- Needed: the lower fairing round a lift motor's mount, at the front end of a drone's boom.
- Datum: boom axis under the motor, with y toward the wing.
- An upper fairing meets it in the level plane through the axis. Its rim is about 177 mm long and 97 mm wide, and ends at y = 102. It has screw bosses 39 mm to each side at y = 0.
- The Ø40 boom leaves at y = 102.
- A flat plate faces down, 14 mm below the axis. M3 holes at x = ±14.5, y = ±33 lead through it to threads in the mount.
- A speed controller, 26 × 45 × 12 mm, hangs centrally under the plate and must shed heat to the air.
- Loads: a few newtons of wind, rotor wash, vibration.
- Outdoors in rain. Two per aircraft, 120 a year.

The shape is a small boat with internal columns, and it carries almost nothing. Sintered PA12 gives a 1.2 mm shell and its columns in one piece, without a tool, and paint protects it outdoors.

The controller decides the depth. Its back lies 26 mm below the axis and the keel 28 mm, so it stays just inside the outline. Round it I leave an opening of 31 × 50 mm, which is 2.5 mm clear on each side. Its back lies open to the airflow, and air can leave round it.

Four Ø9 columns reach up to the plate. Long M3 screws, with their heads sunk in the columns, hold hull and plate to the mount together, so once the hull is off, the controller is free too. Two more screws at the sides draw the upper fairing's rim down. At the rear, a 4 mm end wall fits round the boom with 0.2 mm to spare.

The part in CadQuery (millimetres):

```python
"""Front pod hull."""

import math
import cadquery as cq

SIDES = (1, -1)  # port, starboard
BOOM = (40, 0.8)
MOUNT_TOP = 11
MOUNT_BOTTOM = -12
PLATE_SCREWS = [(s * 14.5, t * 33) for s in SIDES for t in SIDES]
PLATE_T, SHELL_WALL, SHELL_SCREW_X = 2, 1.2, 39
FRONT_NACELLE = [  # y, half width, deck, crease, keel
    (-80, 3, 17.5, 16, 13), (-76, 12, 20, 15, 2), (-65, 26, 23.5, 15, -14), (-44, 40, 25, 15, -25), (0, 50, 25, 15, -28),
    (40, 44, 26, 13, -27), (75, 31, 25, 7, -25), (102, 23, 23, 0, -23)]
CONTROLLER = (26, 45, 12)


def sin(a):
    return math.sin(math.radians(a))


def cos(a):
    return math.cos(math.radians(a))


def steps(a, b, count):
    return [a + (b - a) * k / count for k in range(count + 1)]


def through(rows, x):
    """A table's values at x, on a smooth curve that never overshoots its rows."""
    k = min(max(sum(r[0] <= x for r in rows) - 1, 0), len(rows) - 2)
    rate = lambda i: [(b - a) / (rows[i + 1][0] - rows[i][0]) for a, b in zip(rows[i][1:], rows[i + 1][1:])]
    slope = lambda i: rate(0) if i == 0 else rate(i - 1) if i == len(rows) - 1 else [2 * p * q / (p + q) if p * q > 0 else 0 for p, q in zip(rate(i - 1), rate(i))]
    h = rows[k + 1][0] - rows[k][0]
    t = (x - rows[k][0]) / h
    return [(1 + 2 * t) * (1 - t) ** 2 * a + t * (1 - t) ** 2 * h * p + t * t * (3 - 2 * t) * b + t * t * (t - 1) * h * q
            for a, b, p, q in zip(rows[k][1:], rows[k + 1][1:], slope(k), slope(k + 1))]


def block(x, y, z):
    """A box between two values on each axis."""
    size = [abs(b - a) for a, b in (x, y, z)]
    return cq.Workplane("XY").box(*size, centered=False).translate((min(x), min(y), min(z)))


def full(angle, n):
    """A point on the unit superellipse."""
    c, s = cos(angle), sin(angle)
    r = (abs(c) ** n + abs(s) ** n) ** (-1 / n)
    return c * r, s * r


def oval(y, half, top, widest, bottom, n=2):
    ring = [full(a, n) for a in steps(-90, 270, 24)[:-1]]
    points = [cq.Vector(half * c, y, widest + s * (top - widest if s > 0 else widest - bottom)) for c, s in ring]
    return cq.Wire.assembleEdges([cq.Edge.makeSpline(points, periodic=True, parameters=steps(0, 1, 24))])


PLATE_SCREW_SEAT, SHELL_SCREW_SEAT = -22, -3

y0, y1 = FRONT_NACELLE[0][0], FRONT_NACELLE[-1][0]
rows = [*FRONT_NACELLE, (y1 + 40, *FRONT_NACELLE[-1][1:])]  # the surface runs on along the boom


def body(inset):
    start, end = rows[0][0] + 3 * inset, rows[-1][0]
    sizes = [(y, *through(rows, y)) for y in [start + (end - start) * t ** 1.6 for t in steps(0, 1, 26)]]
    lean = lambda y: inset * math.hypot(1, through(rows, y + 0.5)[0] - through(rows, y - 0.5)[0])
    ovals = [oval(y, w - lean(y), top - inset, mid, low + lean(y), 2 + 0.4 * min(abs(mid) / 12, 1)) for y, w, top, mid, low in sizes]
    return cq.Workplane(obj=cq.Solid.makeLoft(ovals))


posts = (
    cq.Workplane("XY", origin=(0, 0, -40))
    .pushPoints(PLATE_SCREWS)
    .circle(4.5)
    .extrude(40 + MOUNT_BOTTOM - PLATE_T)
)
room = body(SHELL_WALL).intersect(block((-60, 60), (y0 + 3, y1 - 4), (-40, 40))).cut(posts)
for s in SIDES:
    room = room.cut(block((s * (SHELL_SCREW_X - 4.2), s * 60), (-4.2, 4.2), (-40, MOUNT_TOP - 2)))

boom = cq.Workplane("XZ", origin=(0, y1 + 10, 0)).circle((BOOM[0] + 0.4) / 2).extrude(20)

# the controller's back lies open, and the cooling air leaves round it
opening = (
    cq.Workplane("XY", origin=(0, 0, -40))
    .rect(CONTROLLER[0] + 5, CONTROLLER[1] + 5)
    .extrude(20)
    .edges("|Z")
    .fillet(3)
)

hull = (
    body(0)
    .intersect(block((-60, 60), (y0 - 1, y1), (-40, 0)))
    .cut(room)
    .cut(boom)
    .cut(opening)
)

# screws enter from below; on this plane x runs along the pod
below = cq.Workplane("YX", origin=(0, 0, -40))
result = (
    hull.copyWorkplane(below)
    .pushPoints([(y, x) for x, y in PLATE_SCREWS])
    .cboreHole(3.4, 6.4, 40 + PLATE_SCREW_SEAT, 30)
    .copyWorkplane(below)
    .pushPoints([(0, s * SHELL_SCREW_X) for s in SIDES])
    .cboreHole(3.2, 6.2, 40 + SHELL_SCREW_SEAT)
)
```
